The tilting head of a 1.7 kg robot turns on a hollow neck; this is its right half, and the left half carries the servo. The datum is the tilt axis at the mid-plane; positions are given rearward, then upward. The head's frame runs 28.3 mm from the mid-plane. A 14 mm flanged bush sits on the axis, with its flange's seat at 26.9 mm. The left half has 6 mm bosses, ending 13 mm beyond the mid-plane, at (-59, 3), (-52, -31) and (16, -17). The torso is screwed on at (-36.9, -77) and (-23.1, -77), 24.2 mm out, and a rear cover at (30, -4), 19.3 mm out. The head's 5.5 mm stop stud circles at 45 mm radius, 38 degrees below forward when level, and travels 2 degrees down and 33 up; a push loads it with 35 N. A 3 mm cable rises through the foot and leaves at the top, 14 mm out. 5,000 a year.

Bush, stops and torso screws must keep their places under a child's push, so I choose PA6-GF30, moulded sideways as a tray with 2.2 mm walls.

Three tubes reach across the mid-plane to the left half's bosses. A collar 1.5 mm deep and 6.06 mm wide at the end of each fits over its 6 mm boss. The collars thus locate the halves and the screws hold them, which lines up the two bushes.

The bush presses into a 13.96 mm bore in a raised seat. Two 5.5 mm studs form the stops, the upper one 3 degrees past the travel. With 35 N acting about 2 mm from the wall, a stud sees 35 x 2.05 / 16.3 = 4.4 MPa.

The front wall is an arc of 77 mm radius about the tilt axis, so the head's edge can follow it closely at every tilt. The cable lies in a fork and leaves by a slot open toward the mid-plane. It is laid in before the halves close. Only the rear cover's screw hole needs a slide.

CAD program (FreeCAD, mm):

```python
"""Neck right. Its wells reach across to the left half's bosses, and their collars register on them.
x = 0 is the mid-plane, and this half lies toward -x; y runs rearward and z upward, with the tilt axis at y = 26, z = 168."""

import math
import FreeCAD as App
import Part
from FreeCAD import Vector

THIN = 1.8
RIB = 1.4
CORNER_R = 1  # inside, where two walls meet
DRAFT = 0.75
SHUT_OFF = 3  # the draft of faces at which the mould's halves shut on each other
SLOPE, SHUT_SLOPE = (math.tan(math.radians(angle)) for angle in (DRAFT, SHUT_OFF))
BIG = dict(d=2.9, length=9.5, head=5.5, high=2.4, pilot=2.3, clear=3.2, boss=6, well=6.2)  # ST2.9 for plastics
SMALL = dict(d=2.2, length=6.5, head=4.2, high=1.8, pilot=1.7, clear=2.5, boss=4.4, well=4.9)  # ST2.2 for plastics
HARNESS_D = 3
X = Vector(1, 0, 0)
Y = Vector(0, 1, 0)
Z = Vector(0, 0, 1)


def plane(origin, x_dir, z_dir):
    """The placement that takes XY to a plane with that x direction and normal."""
    return App.Placement(origin, App.Rotation(x_dir, z_dir.cross(x_dir), z_dir, "ZXY"))


SIDE = plane(Vector(0, 0, 0), Y, X)


def oblong(u0, u1, v0, v1, r):
    return [(u0, v0, r), (u1, v0, r), (u1, v1, r), (u0, v1, r)]


SHOULDER_Z = 91
NECK_MOUNTS = [(-10.9, SHOULDER_Z), (2.9, SHOULDER_Z)]  # torso half to neck frame
STALK_FRONT = -18
STALK_REAR = 10
PIVOT_Y, PIVOT_Z = 26, 168  # the tilt axis
TILT_DOWN, TILT_UP = 2, 33  # at the lower end the head lies on its stop, with the chin 1.4 off the chest
STOP_D, STOP_R, STOP_LOW, STOP_SPARE, STOP_GAP = 5.5, 45, 38, 3, 0.7  # studs on cheeks and neck, that meet at the lower end and past the upper
NECK_HALF, NECK_WALL, NECK_CROWN, NECK_CHIN = 24.2, 2.2, 182, 126
HOOD_R, HOOD_ARC = 77, math.radians(30)  # the neck's front is an arc about the tilt axis, that shuts the head's opening at every tilt
HOOD_Y, HOOD_Z = PIVOT_Y - HOOD_R, PIVOT_Z - HOOD_R * math.tan(HOOD_ARC / 2)
NECK_OUTLINE = [(STALK_FRONT, 84.5, 4), (STALK_REAR, 84.5, 4), (STALK_REAR, 132, 3), (34, 134, 6), (56, 150, 8), (56, NECK_CROWN, 10), (HOOD_Y, NECK_CROWN, 8),
                (HOOD_Y, HOOD_Z, HOOD_R), (HOOD_Y + (HOOD_Z - NECK_CHIN) * math.tan(HOOD_ARC), NECK_CHIN, 3), (STALK_FRONT, NECK_CHIN, 3)]
NECK_ROOM = [(y, z, max(r, 4)) for y, z, r in NECK_OUTLINE]  # a wall inside this, with room for the corners' radius
NECK_SCREWS, NECK_JOIN, NECK_REGISTER = [(-33, 171), (-26, 137), (42, 151)], 13, 1.5
NECK_WAY, NECK_WAY_HALF = oblong(-13, 5, 60, 87.6, 0.5), 9  # for the cables, through the neck's foot
BARREL_SCREW, NECK_REAR = (19.3, 164), 56
PIVOT_BUSH = (14, 6, 20, 1)
NECK_CLIP = Vector(-11, -4, 110)
NECK_EXIT = Vector(-14, PIVOT_Y, NECK_CROWN)
CHEEK_X = 28.3
PIVOT_SEAT = CHEEK_X - 0.4 - PIVOT_BUSH[3]  # the neck's face under a bush's flange


def rounded(corners, grow=0.0):
    """The outline through corners (u, v, radius), listed anticlockwise, moved outward by grow."""
    arcs = []
    for before, (u, v, r), after in zip(corners[-1:] + corners[:-1], corners, corners[1:] + corners[:1]):
        tip = Vector(u, v, 0)
        come = (tip - Vector(before[0], before[1], 0)).normalize()
        go = (Vector(after[0], after[1], 0) - tip).normalize()
        turn = math.atan2(come.cross(go).z, come.dot(go))
        side = math.copysign(1, turn)
        out = [Vector(way.y, -way.x, 0) for way in (come, (come + go).normalize(), go)]
        centre = tip - come * (r * abs(math.tan(turn / 2))) - out[0] * (side * r)
        radius = max(r + side * grow, 0.2) if r else 0
        centre = centre + out[1] * ((side * (r - radius) + grow) / math.cos(turn / 2))
        arcs.append([centre + way * (side * radius) for way in out])
    edges = []
    for arc, following in zip(arcs, arcs[1:] + arcs[:1]):
        if (arc[2] - arc[0]).Length > 1e-4:
            edges.append(Part.Arc(*arc).toShape())
        if (following[0] - arc[2]).Length > 1e-4:
            edges.append(Part.LineSegment(arc[2], following[0]).toShape())
    return Part.Wire(edges)


def prism(place, corners, start, end, grow=0.0, draft=0.0):
    """The outline drawn from start to end along the plane's normal; it narrows by the draft on its way."""
    first = rounded(corners, grow).translated(Z * start)
    if draft:
        last = rounded(corners, grow - abs(end - start) * math.tan(math.radians(draft))).translated(Z * end)
        solid = Part.makeLoft([first, last], True, True)
    else:
        solid = Part.Face(first).extrude(Z * (end - start))
    return solid.transformed(place.toMatrix())


def rod(start, way, length, d, draft=DRAFT):
    """A round feature of diameter d at start, that widens by the draft along way."""
    if not draft:
        return Part.makeCylinder(d / 2, length, start, way)
    return Part.makeCone(d / 2, d / 2 + length * math.tan(math.radians(draft)), length, start, way)


def boss(face, way, screw, length=40):
    """A screw boss whose end lies at face and whose root lies along way."""
    return rod(face, way, length, screw["boss"])


def pilot(face, way, screw, depth=None):
    return rod(face - way * 0.01, way, depth or screw["length"], screw["pilot"] + 0.1, -DRAFT)


def well(foot, way, screw, length=60):
    """The tube that sinks a screw's head to a floor at foot; it opens along way."""
    return rod(foot, way, length, screw["well"] + 2 * RIB)


def well_bore(foot, way, screw, length=60):
    return rod(foot + way * THIN, way, length, screw["well"]).fuse(clearance(foot, way, screw))


def clearance(foot, way, screw, length=3):
    return rod(foot - way * 0.01, way, length, screw["clear"])


def cable_slot(centre, way, along, d):
    """A slot that grips a cable of diameter d at centre; it opens along way."""
    half = d / 2 - 0.1
    return prism(plane(centre, way, along), [(-d / 2, -half, half - 0.05), (5, -half - 0.1, 0), (5, half + 0.1, 0), (-d / 2, half, half - 0.05)], -3, 3)


def cable_clip(centre, way, across, length, d=HARNESS_D):
    """A fork on a post of that length, for a cable at centre; it opens along way."""
    post = prism(plane(centre, across, way), oblong(-d / 2 - 2.5, d / 2 + 2.5, -1, 1, 0.4), d, -length, draft=-DRAFT)
    return post.cut(cable_slot(centre, way, way.cross(across), d))


def eased(room, x, radius=CORNER_R):
    """A room whose floor, at x, runs into its walls with that radius."""
    return room.makeFillet(radius, [e for e in room.Edges if abs(e.CenterOfMass.x - x) < 0.01])


def neck_way():
    """The cables come up through the neck's foot here."""
    return prism(SIDE, NECK_WAY, -1, NECK_WAY_HALF, draft=SHUT_OFF)


def stop_stud(tip, way, rise):
    """A stud of the tilt's stops, rise degrees above the cheek's; its root lies along way."""
    centre = Vector(tip, PIVOT_Y, PIVOT_Z) + App.Rotation(X, STOP_LOW - rise).multVec(Y * -STOP_R)
    return rod(centre, way, CHEEK_X - NECK_HALF, STOP_D)


def neck_half():
    """What both halves of the neck frame have, drawn as the left one"""
    centre = Vector(PIVOT_SEAT, PIVOT_Y, PIVOT_Z)
    x, z = BARREL_SCREW
    apart = 2 * math.degrees(math.asin((STOP_D + (CHEEK_X - NECK_HALF - 2 * STOP_GAP) * SLOPE) / 2 / STOP_R))  # of two studs that touch
    half = prism(SIDE, NECK_OUTLINE, 0, NECK_HALF, draft=DRAFT)
    floor = NECK_HALF - NECK_WALL
    half = half.cut([eased(prism(SIDE, NECK_ROOM, -1, floor, -NECK_WALL, DRAFT), floor, NECK_WALL / 2), neck_way()])
    half = half.fuse(rod(centre, -X, PIVOT_SEAT - NECK_HALF + 1, PIVOT_BUSH[2] - 1))
    # the circle in which the pivot's seat meets the neck's side
    root = Vector(NECK_HALF, PIVOT_Y, PIVOT_Z)
    half = half.makeFillet(CORNER_R, [e for e in half.Edges if (e.CenterOfMass - root).Length < 0.1])
    added = [boss(Vector(NECK_HALF - 8.5, my, mz), X, BIG, 7.5) for my, mz in NECK_MOUNTS]
    added.append(prism(SIDE, oblong(NECK_REAR - 7, NECK_REAR - 1, z - 2.2, z + 2.2, 0.5), x - 2.3, NECK_HALF - 1, draft=-DRAFT))
    added += [stop_stud(CHEEK_X - STOP_GAP, -X, rise) for rise in (-TILT_DOWN - apart, TILT_UP + STOP_SPARE + apart)]
    half = half.fuse(added)
    half = half.cut([rod(centre, -X, 2.2, PIVOT_BUSH[0] + 0.6, -8), rod(centre, -X, 6, PIVOT_BUSH[0] - 0.04, 0)])
    pilots = [pilot(Vector(NECK_HALF, my, mz), -X, BIG) for my, mz in NECK_MOUNTS]
    return half.cut(pilots + [pilot(Vector(x, NECK_REAR, z), -Y, SMALL, 7.5)])


def neck_exit():
    """The harness is laid into this slot in the neck's crown before the halves close."""
    half, long = HARNESS_D / 2 + 0.2, 4 - NECK_EXIT.x
    mouth = half + (long + half) * SHUT_SLOPE
    return prism(plane(NECK_EXIT, X, Z), [(-half, -half, half - 0.1), (long, -mouth, 0), (long, mouth, 0), (-half, half, half - 0.1)], -4, 2)


feet = [Vector(NECK_JOIN, y, z) for y, z in NECK_SCREWS]
half = neck_half().mirror(Vector(0, 0, 0), X)
half = half.fuse([cable_clip(NECK_CLIP, X, Y, NECK_HALF - 1 + NECK_CLIP.x)]
                 + [well(foot + X * NECK_REGISTER, -X, BIG, NECK_JOIN + NECK_REGISTER + NECK_HALF - 1) for foot in feet])
half = half.cut([well_bore(foot, -X, BIG) for foot in feet] + [rod(foot, X, NECK_REGISTER, BIG["boss"] + 0.06, 10) for foot in feet] + [neck_exit()])

result = half.removeSplitter()
Part.show(result)
```
